A robot's left link swings on two of these hollow journals, one at the shoulder and one at the elbow. Datum: the link's joint face; minus points into the joint. Sizes in mm.

- Link: pilot bore 250, 26 deep, with M12 screws, 45° apart on a 216 circle, that come from the link's outer side: eight at the shoulder, six at the elbow. An O-ring, 3 thick and 138 in mean diameter, seals this joint.
- Ball bearing 150 x 225 x 35, its inner ring from -63 to -28. It must hold the shaft both ways.
- Lip seal for a 180 shaft, from -23 to -8.
- A drive shaft passes through. At the elbow it runs in a bearing 100 outside and 25 wide, from -1 to 24, which must be free to float.
- Load: about 10 kN radially, swinging at up to 80°/s. Oil inside.
- 1,200 a year.

This is a short ring with a large hole, so bar would mostly become chips. A forged ring of C45 is turned, drilled and tapped instead. The seal track is then plunge-ground, because the fine spiral that turning leaves can carry oil past the lip.

The flange, 250 mm across and 26 thick, fills the link's pilot. Its eight M12 threads go right through, since the screws come from the link's side. A step 2.4 mm deep in its face squeezes the 3 mm O-ring by 20%.

Inward follow the 180 mm seal track and the 150 mm bearing seat, which is 0.02 mm over size for a light press fit. A shoulder stops the inner ring on one side. On the other, six M8 screws with wide washers in the shaft's end hold it, so the bearing can place the link sideways.

The bore is finished to 100 mm only where the drive's bearing floats. Behind that it opens to 104 mm. One shape serves both joints.

The part in CadQuery (millimetres):

```python
"""Stub shaft."""

import math
import cadquery as cq

SLIP, EASY, PRESS = 0.02, 0.02, 0.01  # on the radius: off a spigot (g6), onto its pilot bore (H7), onto a pressed shaft
PITCH = {8: 1.25}
TAP_DRILL = {8: 6.8}
CORD, GROOVE_DEEP = 3, 2.4  # static O-rings, squeezed by 17 to 20%

SHOULDER_LEFT = 160
SUPPORT_BEARING, SUPPORT_IN = (150, 225, 35), 20  # the ball bearing's bore, outside and width; how far it lies behind the face of its housing
HUB_FACE = 168
STUB_FLANGE = 26
STUB_SEAL_R = 69
A3_INPUT_BEARING = (45, 100, 25)
STUB_SHOULDER, STUB_R, STUB_BORE = SHOULDER_LEFT - HUB_FACE - SUPPORT_IN, SUPPORT_BEARING[0] / 2 + PRESS, A3_INPUT_BEARING[1] / 2 + EASY / 2
STUB_END = STUB_SHOULDER - SUPPORT_BEARING[2]
STUB_SHAFT = [
    (53, STUB_END),
    (STUB_R - 1, STUB_END),
    (STUB_R, STUB_END + 1.5),
    (STUB_R, STUB_SHOULDER),
    (83, STUB_SHOULDER),
    (83, STUB_SHOULDER + 1),
    (88.5, STUB_SHOULDER + 1),
    (90, STUB_SHOULDER + 3.5),
    (90, 0),
    (124, 0),
    (125 - SLIP, 1),
    (125 - SLIP, STUB_FLANGE - 3),
    (124, STUB_FLANGE),
    (STUB_SEAL_R + CORD / 2, STUB_FLANGE),
    (STUB_SEAL_R + CORD / 2, STUB_FLANGE - GROOVE_DEEP),
    (STUB_BORE, STUB_FLANGE - GROOVE_DEEP),
    (STUB_BORE, -4),
    (52, -10),
    (52, STUB_END + 1),
]

shaft = cq.Workplane("XZ").polyline(STUB_SHAFT).close().revolve(360, (0, 0, 0), (0, 1, 0))

# screws, tapped through the flange
screws = cq.Workplane("XY").polarArray(108, 22.5, 360, 8).circle(12 / 2).extrude(STUB_FLANGE)

# retaining screws: thread, tap drill and its point
d, depth = 8, 13
drill_r, deep = TAP_DRILL[d] / 2, depth + 3 * PITCH[d]
tapped_hole = (
    cq.Workplane("XZ")
    .polyline([
        (0, STUB_END - 2),
        (d / 2, STUB_END - 2),
        (d / 2, STUB_END + depth),
        (drill_r, STUB_END + depth),
        (drill_r, STUB_END + deep),
        (0, STUB_END + deep + drill_r * math.tan(math.radians(20))),
    ])
    .close()
    .revolve(360, (0, 0, 0), (0, 1, 0))
    .val()
)
retaining_screws = (
    cq.Workplane("XY")
    .polarArray(SUPPORT_BEARING[0] / 2 - 8.5, 0, 360, 6)
    .eachpoint(lambda loc: tapped_hole.moved(loc))
)

result = shaft.cut(screws).cut(retaining_screws)
```
